A tracked slope mower has a 4 mm steel side plate on each side, 140 mm high, and its track hangs outboard on a leg below the plate. On a 45° bank the track twists the plate's lower edge by up to 170 Nm. A member along that edge, outside the plate, must carry this twist. Take the plate's outer face and its lower rear corner as datum. The front cross member ends 694 mm ahead, the track's inner edge runs 30 mm out, and the gearbox's bolt heads come down to 49 mm above the edge. Upright ribs and the leg's box section join the member. It lives in mud and wet grass; 600 are needed a year.

Twist calls for a closed section. Rectangular S235 tube, 25 × 40 × 2.5 mm, encloses about 844 mm² at mid-wall, so 170 Nm gives 170,000 / (2 × 844 × 2.5) = 40 MPa of shear. The plate alone would reach about 230 MPa, well past the 135 MPa or so at which S235 yields in shear. Standing the 40 mm side upright leaves 9 mm below the gearbox's bolt heads, and the 25 mm side leaves 5 mm to the track. The tube is sawn square at 694 mm, so it reaches from the rear edge of the plate to the front of the cross member. It has no holes: ribs and leg box are welded to its flat faces, and the powder coat goes on after welding. The powder hardly reaches the bore, though, and through open ends mud and water would get in and rust the bare 2.5 mm wall from inside. So after coating, the bore is sprayed with cavity wax and each end closed with a plastic plug for 25 × 40 × 2.5 mm tube.

The part in FreeCAD (millimetres):

```python
"""Rail. Drawn along z, which points forward from the rear end at z = 0; x is across and y up.

Its centre line lies 12.5 mm out from the plate's outer face and 20 mm above the plate's lower edge.
After coating, the bore is sprayed with cavity wax and a plastic plug closes each end; the plugs are not drawn.
"""

import FreeCAD as App
import Part
from FreeCAD import Vector

REAR_X = -355
TRAY_X = (250, 339)
RAIL_W, RAIL_H, RAIL_T, RAIL_L = 25, 40, 2.5, TRAY_X[1] - REAR_X  # tube along each side plate, behind the track


def rounded_bar(width, height, radius, length):
    bar = Part.makeBox(width, height, length, Vector(-width / 2, -height / 2, 0))
    corners = [e for e in bar.Edges if e.BoundBox.ZLength > length / 2]
    return bar.makeFillet(radius, corners)


width = RAIL_W
height = RAIL_H
wall = RAIL_T
length = RAIL_L

outer = rounded_bar(width, height, 1.5 * wall, length)
bore = rounded_bar(width - 2 * wall, height - 2 * wall, 0.5 * wall, length)
tube = outer.cut(bore)

result = tube
Part.show(result)
```
